This part closes one end of a delivery robot's electronics box and holds the inner ends of the suspension pins. Sizes are in mm, from the robot's centreline and the ground.

- The floor sheet's underside is at 130 and the deck's underside at 347.2. Both are welded aluminium, as is an 84 wide channel outside, from 207 to 285. The box is 263 wide.
- Six 10 mm pins pass through at (±58, 142), (±58, 252) and (±116, 320). They must line up with a second plate 102 away.
- Worst load from one wheel: 700 N up at the top pin, 360 N down at the lowest, and 360 N sideways at the lower two.
- Three cable grommets for 20 mm holes sit at (±84, 215) and (0, 320).
- The side covers' sponge gaskets seal on this part's upright edges and need 6 of width.
- Splash and road salt outside.
- 4,000 a year.

The part has to be a wall, a pin support and a gasket land at once, so one flat plate does it: aluminium 5052-H32, 7.94 mm thick, which welds to the floor and deck.

The thickness gives the side gaskets a 7.94 mm land. It also leaves about 7.4 mm of full bore at each pin, so 700 N presses with 700 / (10 × 7.4) = 9.5 MPa. That is low even for plate softened by welding.

The outline is a plain rectangle, 263 × 217 mm, with 3 mm corners. It is laser-cut, and so are the three 20 mm grommet holes. The six pin holes are reamed to 10 mm only after the frame is welded, in line with the far plate, because welding would pull finished holes out of line. Each has a 0.5 mm chamfer on one side to lead the pin in. Powder coat keeps the salt off.

The model, in FreeCAD:

```python
"""Bulkhead, drawn lying flat: x runs across the robot from its centreline, y up from the ground, and z outward from the face inside the box."""

import FreeCAD as App
import Part
from FreeCAD import Vector

LEAD_IN = 0.5  # chamfer at the mouth of a bore
PIVOT_Y = 58
LOWER_Z = 142
UPPER_Z = 252
PIN_D = 10
DAMPER_TOP = (116, 320)
PLATE = 7.94
DECK_SHEET = 4.76
FLOOR_Z = 130
DECK_Z = 352
FRAME_Y = 131.5
DECK_UNDER = DECK_Z - DECK_SHEET
PIVOTS = [(PIVOT_Y, LOWER_Z), (PIVOT_Y, UPPER_Z), DAMPER_TOP]
WHEEL_GLAND = (84, 215)
SERVO_GLAND = (0, 320)
GLAND_HOLE = 20


def drill(x, y, d):
    """A cutter for a hole right through the plate."""
    return Part.makeCylinder(d / 2, PLATE + 2, Vector(x, y, -1))


def lead_in(x, y, d):
    """A cutter for the chamfer at a hole's outer end."""
    return Part.makeCone(d / 2 - 0.2, d / 2 + LEAD_IN + 0.2, LEAD_IN + 0.4, Vector(x, y, PLATE - LEAD_IN - 0.2))


PIVOT_HOLES = [(s * y, z) for y, z in PIVOTS for s in (1, -1)]
GLANDS = [WHEEL_GLAND, (-WHEEL_GLAND[0], WHEEL_GLAND[1]), SERVO_GLAND]

plate = Part.makeBox(2 * FRAME_Y, DECK_UNDER - FLOOR_Z, PLATE, Vector(-FRAME_Y, FLOOR_Z, 0))
plate = plate.makeFillet(3, [e for e in plate.Edges if e.BoundBox.ZLength > PLATE / 2])

for y, z in GLANDS:
    plate = plate.cut(drill(y, z, GLAND_HOLE))
for y, z in PIVOT_HOLES:
    plate = plate.cut(drill(y, z, PIN_D))
    plate = plate.cut(lead_in(y, z, PIN_D))

result = plate
Part.show(result)
```
